On the front end of a drive shaft, two bearings, two spacers and a pulley are held together by one M6 screw that pulls with about 4 kN, and this part passes its force to the front bearing's inner ring. That ring has a 20 mm bore and is 27 mm across outside; the seal around it must not be touched. The shaft's end lies 0.5 mm below the ring's face and has an M6 thread 14 mm deep. In front of the ring there is a space 36 mm across and 15 mm deep, which must also hold the screw's head. It turns with the shaft at up to 1,364 rpm; 400 a year are required.

A plain disc does this. Its diameter of 26 mm covers the inner ring but stops 0.5 mm inside the ring's edge, clear of the seal. The 6.6 mm hole suits the M6 screw.

The thickness comes from bending. The ring supports the disc at about 11.7 mm radius and the head loads it at about 4.1 mm, so half the disc sees 4,000 / π x 7.6, or 9.7 N m. Across the hole, 19.4 mm of width and 4 mm of thickness give 52 mm³, hence about 190 MPa. Cold-drawn free-cutting steel yields at about twice that.

The disc is turned and parted off from bar, then faced on its seat so that it presses evenly. The outer front edge has a 0.5 mm chamfer, and zinc keeps off rust. With a 6 mm screw head it takes 10 of the 15 mm in front.

The part in CadQuery (millimetres):

```python
"""End washer."""

import cadquery as cq

CLEAR = {2.5: 2.9, 3: 3.4, 4: 4.5, 5: 5.5, 6: 6.6}
LEAD = 0.5  # chamfer of the outer front edge
RIM_HUB = 26
END_WASHER_T = 4


result = (
    cq.Workplane("XY")
    .circle(RIM_HUB / 2)
    .circle(CLEAR[6] / 2)
    .extrude(END_WASHER_T)
    .faces(">Z")
    .edges(cq.selectors.RadiusNthSelector(-1))
    .chamfer(LEAD)
)
```
